Needed: 20 a year of a mount that holds hoses and cables inside a robot's hollow arm.

- It is fixed to the inside of the arm's back, a flat 4 mm plate of S355. The narrowest arm section is 122 mm wide inside.
- Lines, counted from the middle: a loom of up to 14 mm at the centre, and on both sides lanes at 11, 19, 27, 35 and 43 mm for hoses of 6 mm and thin cables.
- Each line is tied by itself, so that one can be changed alone.
- A hand reaches the lines only from the side away from the plate.
- During threading, an M12 cable plug about 15 mm across must pass between mount and plate.
- Mount and loom together stay within 35 mm of the plate; a cross tube lies beyond.
- The arm is painted after welding.

The plug has to pass underneath and the loom has to lie on top, within 35 mm. A folded bridge 20 mm high leaves 18 mm under it, and with the 14 mm loom comes to 34.

It is a strip of 2 mm S355, 22 mm wide, laser cut and folded twice into a U. At 116 mm across it leaves 3 mm on each side in the narrowest section. Its two feet are welded to the back.

Twelve slots of 12 x 3 mm lie 7, 15, 23, 31, 39 and 47 mm from the middle on both sides. Each lane therefore has a slot on either side, and its cable tie goes down one and up the other. The first two slots stand 14 mm apart, astride the loom. The slots run across the strip and leave 5 mm of metal at each edge.

CAD program (CadQuery, mm):

```python
"""Low tie bridge."""

import cadquery as cq

SIDES = (-1, 1)
BRIDGE_W = 116
LOW_BRIDGE_H = 20
BRIDGE_T = 2
TIE_RAIL_W = 22
FIRST_LANE = 11
LANE = 8

BRIDGE_SLOTS = [s * (FIRST_LANE + (k - 0.5) * LANE) for s in SIDES for k in range(6)]
width = BRIDGE_W
high = LOW_BRIDGE_H
thickness = BRIDGE_T
slots = BRIDGE_SLOTS
radius = 1.5 * thickness  # inner bend radius

inside = (
    cq.Workplane("XY")
    .box(width - 2 * thickness, high - thickness, TIE_RAIL_W, centered=(True, False, True))
    .edges("|Z and >Y")
    .fillet(radius)
)

rail = (
    cq.Workplane("XY")
    .box(width, high, TIE_RAIL_W, centered=(True, False, True))
    .edges("|Z and >Y")
    .fillet(radius + thickness)
    .cut(inside)
)

slot_cutter = (
    cq.Workplane("XZ", origin=(0, high, 0))
    .pushPoints([(x, 0) for x in slots])
    .slot2D(12, 3, 90)
    .extrude(thickness)
)

result = rail.cut(slot_cutter)
```
